We need the link between a slide and the air cylinder that hangs below it. Datum: the slide's underside is z = 0, the cylinder's axis x = 0, and the middle of the groove in the rod's joint y = 0.
- The joint lies at z = -38. Its groove is 6.1 mm wide, with a 14 mm neck between 20 mm flanges. At assembly it comes up from below.
- The slide has two M4 threads at x = ±8, y = 10.5.
- The link passes through a slot 30 mm wide in a plate between z = -1 and -11. Over the 25 mm stroke, this leaves it the space from y = -4.5 to 18.5.
- Below that plate, a bracket stands at y = 4 when the slide is open.

The cylinder closes towards -y with 294 N and opens with up to 227 N. It shouldn't force the slide sideways. 50 a year.

An angle does it: a foot under the slide and an upright plate hanging down to the joint. Both are milled from one piece of C45 flat bar and blackened.

The plate is 6 mm thick, 0.1 mm less than the groove, and ends 1 mm short of the bracket. A slot of 14.5 mm, open at the bottom, lets the joint slip in from below and float sideways and in height, so the cylinder only pushes and pulls. The two prongs reach 9 mm below the axis and bear on most of the flanges.

The plate bends most under the 5 mm foot: 294 N x 33 mm on 28 x 6 mm gives 58 N/mm². A 1 mm radius fills that corner.

The foot is 20 mm long, from y = -3 to 17. The screws are loaded most when opening: the foot then pivots on its rear edge, 6.5 mm behind them, and they share 227 N x 38 / 6.5 = 1,330 N. That also makes the worst section, the foot across its two 4.5 mm holes: 227 N x 38 mm on 19 x 5 mm gives 109 N/mm², about a third of C45's yield point. A width of 28 mm leaves 1 mm on each side of the slot.

The part in CadQuery (millimetres):

```python
"""Drive lug."""

import cadquery as cq

CLEARANCE = {3: 3.4, 4: 4.5, 5: 5.5, 6: 6.6, 8: 9}
liner_t = 1
slide_w = 38
slide_front = 19
slide_back = slide_front + slide_w
slide_mouth = 24
notch_w = 7
cylinder_drop = 37
lug_w, lug_t, lug_y, lug_foot_l, lug_foot_t, lug_pitch, lug_toe, lug_slot, lug_r = 28, 6, 36, 20, 5, 16, 9, 14.5, 1
lug_screw_y, lug_drop = slide_back - notch_w - (slide_w - notch_w - slide_mouth) / 2, cylinder_drop + liner_t

slot = (
    cq.Workplane("XZ")
    .center(0, -lug_drop - lug_toe)
    .slot2D(2 * lug_toe + lug_slot, lug_slot, 90)
    .extrude(lug_t, both=True)
)
foot = (
    cq.Workplane("XY")
    .center(0, (lug_foot_l - lug_t) / 2)
    .rect(lug_w, lug_foot_l)
    .extrude(-lug_foot_t)
)

result = (
    cq.Workplane("XZ")
    .center(0, -(lug_drop + lug_toe) / 2)
    .rect(lug_w, lug_drop + lug_toe)
    .extrude(lug_t / 2, both=True)
    .cut(slot)
    .union(foot)
    .edges(cq.selectors.NearestToPointSelector((0, lug_t / 2, -lug_foot_t)))
    .fillet(lug_r)
    .copyWorkplane(cq.Workplane("XY"))
    .pushPoints([(x, lug_screw_y - lug_y) for x in (-lug_pitch / 2, lug_pitch / 2)])
    .hole(CLEARANCE[4])
)
```
